The last 135 mm of a 4U rack switch's top must be closed over its fan and supply bays, and stay closed when the lid ahead of it is taken off; 4,000 are needed a year, for indoor use with no load but handling. Measured from the rear edge and the centre line, the bays' level tops have 3.2 mm holes 7 mm forward at 0, ±64, ±129, ±162 and ±204.1 mm, and 122 mm forward at ±72, ±103 and ±135 mm, while foam strips stuck under the closure, 5 mm forward at ±183 mm, press on the top supplies' cases, which lie 4 mm below the bay tops. The case's side walls are 436 mm apart over their outer faces, end 1 mm below the bay tops and each have an M3 thread 70 mm forward and 8 mm below those tops; the rack leaves 2.8 mm above the bays and 7 mm beside each wall.

With 2.8 mm above and 7 mm at each side, a sheet with folded edges is enough. I take 1 mm galvanised steel, punched on a turret and folded on a brake, which suits 4,000 a year without a die of its own.

The section is a shallow U, 438 mm wide, whose 16 mm skirts lie outside the side walls. They overlap the walls by 14 mm, so the corner has no open slit, and leave 4.7 mm of sheet below the seats of the M3 screws. The cover is 134.7 mm long, which keeps 0.3 mm to the lid so that the lid lifts off freely.

Fifteen holes in the top and one in each skirt match the neighbours. All are countersunk at 90° from 3.2 to 4.6 mm. That takes 0.7 mm of the 1 mm sheet, and rivets and screws with 4.6 mm heads end flush, with nothing to catch on the rack or the unit above. The common M3 countersunk screw has a head 5.5 mm wide and up to 1.65 mm high, of which these seats take in only 0.8 mm. It would stand up to 0.85 mm proud, so the small head must be ordered.

The part in CadQuery (millimetres):

```python
"""Rear cover. x = 0 is the centre line, y = 850 the rear edge and z = 175 the level of the bay tops."""

import cadquery as cq

WIDTH, DEPTH, HEIGHT = 438, 850, 177
T = 1                                           # chassis sheet, and its inside bend radius
SIDE = WIDTH / 2 - T                            # outer face of the case's side walls
CEILING = HEIGHT - 2 * T
SEAM = 715
SKIRT = 16
GAP = 0.3
CSK_HOLE, CSK_D = 3.2, 4.6                      # seat of the flush screws and rivets
SKIRT_Z = 167
COVER_SIDE_Y = 780
SUPPLY_W = 54.5
INNER_X = 154.5                                 # backs of the bay walls
OUTER_X = INNER_X + SUPPLY_W + 2 * (T + GAP)
WALL_HOLE = 7.5
WALL_RIVET_YS = (545, 690, 843)
WALL_XS = (-OUTER_X + WALL_HOLE, -INNER_X - WALL_HOLE, INNER_X + WALL_HOLE, OUTER_X - WALL_HOLE)
LINTEL_RIVETS = [(x, 843) for x in (-129, -64, 0, 64, 129)] + [(x, 728) for x in (-135, -103, -72, 72, 103, 135)]


def block(half, height, radius):
    """Block over the cover's length, from the skirt's tips up, with its upper long edges rounded."""
    return (
        cq.Workplane("XY", origin=(0, SEAM + GAP, CEILING + T - SKIRT))
        .box(2 * half, DEPTH - SEAM - GAP, height, centered=(True, False, False))
        .edges("|Y and >Z")
        .fillet(radius)
    )


COVER_RIVETS = LINTEL_RIVETS + [(x, WALL_RIVET_YS[-1]) for x in WALL_XS]

# bent sheet
cover = block(SIDE + T, SKIRT, 2 * T).cut(block(SIDE, SKIRT - T, T))

# rivets in the top
cover = (
    cover.copyWorkplane(cq.Workplane("XY", origin=(0, 0, CEILING + T)))
    .pushPoints(COVER_RIVETS)
    .cskHole(CSK_HOLE, CSK_D, 90, depth=T)
)

# screws in the skirts
for s in (-1, 1):
    seat = cq.Plane(origin=(s * (SIDE + T), COVER_SIDE_Y, SKIRT_Z), xDir=(0, 1, 0), normal=(s, 0, 0))
    cover = (
        cover.copyWorkplane(cq.Workplane(seat))
        .pushPoints([(0, 0)])
        .cskHole(CSK_HOLE, CSK_D, 90, depth=T)
    )

result = cover
```
